To match a monitor arm to its screen, the user turns this bolt with a 4 mm hexagon key from above, and it moves a slider that carries the foot of a gas spring. The slider is tapped M8 over 10.5 mm and travels 19 mm in a slot 29.5 mm high. In the slot's floor is a blind hole, 6.1 mm wide and 2.5 mm deep; above the ceiling a 9 mm bore leads up to a keeper screw with a 5 mm hexagon right through it, whose underside is 37.5 mm above the hole's bottom. Slider and spring push the bolt down with up to 660 N and up with up to 420 N. The slot is in cast aluminium, dry and indoors, and 60,000 are needed a year.

The thrust changes direction, so the bolt has to be held at both ends. It is 37.4 mm long and stands between the blind hole and the keeper with 0.1 mm of play. Downward, its plain 6 mm tip bears on the hole's bottom with a flat 5.4 mm across, inside its rounded edge: 660 N on 23 mm² is 29 MPa, which cast aluminium stands. Upward, its head meets the keeper.

The head is 8.9 mm across, so the bolt drops in through the 9 mm bore and turns through the slider from above. It carries a 4 mm hexagon socket, 3.5 mm deep, with 2 mm of wall at the corners; the key reaches it through the keeper.

An M8 x 1.25 thread locks itself, and turning it under load takes about 0.2 x 660 N x 8 mm = 1 N m, easy with a small key. The blank is cold headed from 23MnB4 and the thread rolled. It is tempered to class 10.9 so that the socket's corners last, then zinc-plated.

The model, in FreeCAD:

```python
"""Adjusting bolt. It is shut in between the slot's floor and the keeper, so that the spring's thrust and both of the slider's stops meet solid metal.

It is drawn tip down from the underside of its head, which stands 33.4 mm above the blind hole's bottom. BOLT_END and BRIDGE_Z are the heights of that bottom and of the keeper's top above the casting's underside."""

import math

import FreeCAD as App
import Part
from FreeCAD import Vector

BOLT_D = 8
BOLT_END = 20.5
BOLT_HEAD = (8.9, 4)
BOLT_KEY = 4
BOLT_SOCKET = 3.5
BOLT_PLAY = 0.1
BOLT_TIP = (6, 2.5)  # plain, it stands in a blind hole in the slot's floor
BRIDGE_Z = 62
KEEPER_L = 4
KEEPER_Z = BRIDGE_Z - KEEPER_L

BOLT_L = KEEPER_Z - BOLT_PLAY - BOLT_HEAD[1] - BOLT_END


def rim(shape, radius, z):
    """The circular edges of that radius at height z."""
    return [
        e for e in shape.Edges
        if isinstance(e.Curve, Part.Circle)
        and abs(e.Curve.Radius - radius) < 1e-4
        and abs(e.Curve.Center.z - z) < 1e-4
    ]


r, (head, high), (tip, plain) = BOLT_D / 2, BOLT_HEAD, BOLT_TIP
profile = Part.makePolygon([
    Vector(0, 0, -BOLT_L),
    Vector(tip / 2, 0, -BOLT_L),
    Vector(tip / 2, 0, plain - BOLT_L),
    Vector(r, 0, plain + 0.6 - BOLT_L),
    Vector(r, 0, 0),
    Vector(head / 2, 0, 0),
    Vector(head / 2, 0, high),
    Vector(0, 0, high),
    Vector(0, 0, -BOLT_L),
])
bolt = Part.Face(profile).revolve(Vector(0, 0, 0), Vector(0, 0, 1), 360)
bolt = bolt.makeFillet(0.2, rim(bolt, head / 2, 0))
bolt = bolt.makeFillet(0.3, rim(bolt, tip / 2, -BOLT_L) + rim(bolt, head / 2, high))

corner = BOLT_KEY / 2 / math.cos(math.radians(30))
angles = [math.radians(60 * i) for i in range(6)]
points = [Vector(corner * math.cos(a), corner * math.sin(a), high) for a in angles]
hex_socket = Part.Face(Part.makePolygon(points + points[:1])).extrude(Vector(0, 0, -BOLT_SOCKET))

result = bolt.cut(hex_socket)
Part.show(result)
```
